Removable middle panel for the work floor of a hand-operated blast cabinet. Two of them meet edge to edge; with both out, the sieve below can be lifted.

- Datum: middle of the joint between the two panels, at the height of the support tops. y runs away from the joint.
- Supports, all with bare steel tops: a bearer on each side, from x 217.5 to 242.5, and a ledge from y 353 to 378.
- Room: neighbouring floor panels start at x ±231, the wall stands at y 378, and 60 mm is free below.
- Work of up to 100 kg (1000 N) may be set down anywhere.
- Spent media and grit must fall through: at least 40 % open.
- Static charge on the work must reach the supports.
- Lifted out with one hand, without tools.
- 300 a year.

The edge at the joint has no support for 435 mm, so it needs a beam. The panel is a flat sheet of 6 in S235, with a bar of 30 x 4 in the same steel welded on edge under it at the joint. The bar alone has 4 x 30 x 30 / 6 = 600 mm³. With 1000 N at its middle: 1000 x 435 / 4 / 600 = 181 MPa, against 235 at yield.

The bar is 430 long, so it hangs between the bearers while the 458 wide sheet rests 11.5 on each, right up to the joint. A flange bent down from a sheet of 4 would do for strength, but it needs corner notches of 14 x 20 to pass the bearers, and the sheet then first rests 17 behind its edge. 1000 N on that edge would turn such a panel with 17 Nm, and its own 3.5 kg would hold it with only 5 Nm, so it would tip from about 300 N.

The 271 holes of 18 stand at a pitch of 24, which leaves webs of 6 and opens 40 % of the panel, though the ledge covers much of the last row. They are all alike, so a turret punch makes them with one round tool. The sheet is levelled before the bar is welded on, in stitches on the side away from the joint with one at each end, and the panel is plated last. Zinc plating conducts, so the charge drains into the bare bearers. A slot of 88 x 25 near the bar takes the fingers.

The perforated field sets the sheet's thickness. With 100 kg on a foot 50 across in the middle, a plain sheet of 4 would see about 105 MPa, and its webs 105 x 24 / 6 = 420 MPa, against 235. In the sheet of 6 that falls to 420 x 16 / 36 = 187 MPa, so such a foot is met. A smaller foot stresses the webs more, and one of 25 brings them to about 235, so heavy work on small feet goes on a steel plate. 100 kg spread over the field is still to be tested.

The panel weighs 5.2 kg, still a load for one hand. Its top stands 2 above the neighbouring panels, which are 4 thick, so heavy work is set down on it, not pushed across.

The model, in build123d:

```python
"""Floor hatch. y = 0 is its edge with the bar, which lies 0.5 from the middle of the joint."""

from math import radians, sin, tan
from build123d import *

W, D = 1070, 760
T = 2
FLOOR_W = 300
FLOOR_L = D / 2 - 2 * T
FLOOR_R = 5
FLOOR_HOLE = 18
FLOOR_PITCH = 24
FLOOR_ROWS = 17
ROW_PITCH = 21
HATCH_W, HATCH_T, HAND_SLOT, HAND_SLOT_Y = W - 6 * T - 2 * FLOOR_W, 6, (88, 25), 52
BAR_L, BAR_T, BAR_H = 430, 4, 30
CUT = Mode.SUBTRACT


def outline(corners):
    """A face through corners (u, v), or (u, v, radius) where one is rounded."""
    if sum(a[0] * b[1] - b[0] * a[1] for a, b in zip(corners, corners[1:] + corners[:1])) < 0:
        corners = corners[::-1]
    points, turns, edges = [Vector(c[:2]) for c in corners], [], []
    for k, (p, corner) in enumerate(zip(points, corners)):
        a, b = ((q - p).normalized() for q in (points[k - 1], points[(k + 1) % len(points)]))
        r, half = corner[2] if len(corner) > 2 else 0, radians(a.get_angle(b)) / 2
        turns.append([p + a * (r / tan(half)), p + (a + b).normalized() * (r / sin(half) - r), p + b * (r / tan(half))] if r else [p])
    for turn, following in zip(turns, turns[1:] + turns[:1]):
        if len(turn) == 3:
            edges.append(Edge.make_three_point_arc(*turn))
        if (following[0] - turn[-1]).length > 1e-6:
            edges.append(Edge.make_line(turn[-1], following[0]))
    return Face(Wire(edges))


def span(u0, v0, u1, v1, r=0):
    return [(u0, v0, r), (u1, v0, r), (u1, v1, r), (u0, v1, r)]


def oblong(w, h, r=0, grow=0):
    return outline(span(-w / 2 - grow, -h / 2 - grow, w / 2 + grow, h / 2 + grow, r + grow if r else 0))


def disc(d):
    return Face(Wire.make_circle(d / 2))


def pad(face, height, plane=Plane.XY, spots=((0, 0),), mode=Mode.ADD, both=False):
    """Extrudes a sketch from a plane, once at each spot."""
    extrude([face.moved(plane.location * Pos(*spot)) for spot in spots], amount=height, both=both, mode=mode)


def pierce(face, plane=Plane.XY, spots=((0, 0),), reach=8):
    """Cuts a sketch through the sheet that lies at a plane."""
    pad(face, 2 * reach, plane.offset(-reach), spots, CUT)


def floor_holes(width, centre, size, first=0):
    """Staggered rows from the first on, half open, that keep a web clear of edges and of a cut-out."""
    clear = FLOOR_PITCH - FLOOR_HOLE / 2
    most = int((width - 2 * clear) // FLOOR_PITCH) + 1
    rows = [((j - (FLOOR_ROWS - 1) / 2) * ROW_PITCH + FLOOR_L / 2, most - j % 2) for j in range(first, FLOOR_ROWS)]
    grid = [((i - (count - 1) / 2) * FLOOR_PITCH, y) for y, count in rows for i in range(count)]
    return [hole for hole in grid if any(abs(u - middle) > across / 2 + clear for u, middle, across in zip(hole, centre, size))]


HAND_CUT = ((0, HAND_SLOT_Y), HAND_SLOT, 1)

half = HATCH_W / 2
with BuildPart() as p:
    pad(outline(span(-half, 0, half, FLOOR_L, FLOOR_R)), HATCH_T)
    pad(outline(span(-BAR_L / 2, 0, BAR_L / 2, BAR_T)), -BAR_H)  # the bar, welded on edge, hangs between the bearers
    pierce(oblong(*HAND_SLOT, HAND_SLOT[1] / 2), spots=[(0, HAND_SLOT_Y)])
    pierce(disc(FLOOR_HOLE), spots=floor_holes(HATCH_W, *HAND_CUT))

result = p.part
```
